A gripper jaw swings on this pin, which carries up to 2,200 N across its middle. Measured from the housing's outer face, the pin passes a 14 mm hole to 23.96 mm, then the jaw's slot to 46.04 mm, and ends in a blind 10 mm hole with a flat floor at 58.54 mm; the jaw's 10 mm lined bush fills the slot from 25 to 45 mm. An M6 set screw bears on the pin from the side, 12.5 mm in, and a fitter must be able to draw the pin from the outer face, beyond which nothing may stand; we need 1,000 a year.

The blind hole asks for a stepped pin: a 14 mm head in the first cheek and a 10 mm journal through the bush. Both are ground 0.03 mm under size, in one holding, so they share an axis. At 55 mm long, the tip stops on the flat floor and the head lies 3.5 mm below the outer face.

With the supports taken 17 mm from the middle, the load bends the journal at about 1,100 × (17 − 5) / 98 = 135 MPa. I turn it from 16MnCr5 and case harden the journal against wear; the head's groove and thread stay soft.

A groove 13 mm across and 6 mm wide catches the set screw. Any burr it raises lies below the head's surface, so the pin still draws out. An M5 thread in the head takes a pulling screw. A 1.5 mm neck under the head gives the grinding wheel its run-out, and the tip is tapered to find its hole.

The model, in CadQuery:

```python
"""Pivot pin. The head's face is at z = 0, the journal toward -Z."""

from math import radians, tan
import cadquery as cq

EDGE = 0.4  # broken edge
LEAD = 0.5  # lead-in of holes and pilots
SEAL_LEAD, SEAL_SLOPE = 1, 30  # taper of the tip: length, angle to the axis
POINT = 140  # drill point
PITCH = {3: 0.5, 5: 0.8, 6: 1}  # ISO coarse threads
PAST_TAP = 2
DEPTH = 70  # of the housing, along the pin
JAW_W, END_PLAY = 22, 0.08  # the jaws' ground flanks run greased between the cheeks, whose hard coat takes up 0.025 of the play
SLOT_W = JAW_W + END_PLAY
PIN_D, PIN_L, PIN_HEAD_D, PIN_HEAD_L = 10, 55, 14, 20  # slid in from the outer face
PIN_PLAY, PIN_SEAT_DEPTH = 0.03, 12.5  # play of journal and head; the tip stops on the flat floor of its seat in the second cheek
PULL_M, PULL_DEPTH = 5, 7  # thread to pull the pin by
SET_Y = 22.5
WAIST_D, WAIST_W = 13, 6  # groove in the head, which catches the set screw's point
NECK_W, NECK_D = 1.5, 9.4  # grinding relief under the head
CENTRE_D, CENTRE_ANGLE = 3, 60  # centre hole in the tip
CENTRE_H = CENTRE_D / 2 / tan(radians(CENTRE_ANGLE / 2))
NEAR_WALL = (DEPTH + SLOT_W) / 2
PIN_SUNK = NEAR_WALL + PIN_SEAT_DEPTH - PIN_L
WAIST_Z = SET_Y + PIN_SUNK - DEPTH / 2
SEAL_RISE = SEAL_LEAD * tan(radians(SEAL_SLOPE))


def core(m):
    """Tap drill of a metric thread."""
    return m - PITCH[m]


def point(d):
    """Length of a drill's point."""
    return d / 2 / tan(radians(POINT / 2))


def turned(*corners):
    """A round piece, through corners given as radius and height."""
    return cq.Workplane("XZ").polyline(corners).close().revolve(360, (0, 0, 0), (0, 1, 0))


def groove(mouth_d, bottom_d, width, z):
    """The room of a square groove whose middle is at z."""
    return (
        cq.Workplane("XY", origin=(0, 0, z - width / 2))
        .circle(mouth_d / 2)
        .circle(bottom_d / 2)
        .extrude(width)
    )


def tapped(m, depth):
    """The room of a hole that runs down from z = 0: lead-in, finished length, and what the drill leaves beyond."""
    drill_d, drill_depth = core(m), depth + PAST_TAP * PITCH[m]
    return turned(
        (0, 0),
        (m / 2 + LEAD, 0),
        (m / 2, -LEAD),
        (m / 2, -depth),
        (drill_d / 2, -depth),
        (drill_d / 2, -drill_depth),
        (0, -drill_depth - point(drill_d)),
    )


head, journal = (PIN_HEAD_D - PIN_PLAY) / 2, (PIN_D - PIN_PLAY) / 2
pin = (
    turned(
        (0, 0),
        (head - EDGE, 0),
        (head, -EDGE),
        (head, EDGE - PIN_HEAD_L),
        (head - EDGE, -PIN_HEAD_L),
        (journal, -PIN_HEAD_L),
        (journal, SEAL_LEAD - PIN_L),
        (journal - SEAL_RISE, -PIN_L),
        (CENTRE_D / 2, -PIN_L),
        (0, CENTRE_H - PIN_L),
    )
    .cut(groove(PIN_HEAD_D, NECK_D, NECK_W, -PIN_HEAD_L - NECK_W / 2))
    .cut(groove(PIN_HEAD_D, WAIST_D, WAIST_W, WAIST_Z))
    .cut(tapped(PULL_M, PULL_DEPTH))
)

result = pin
```
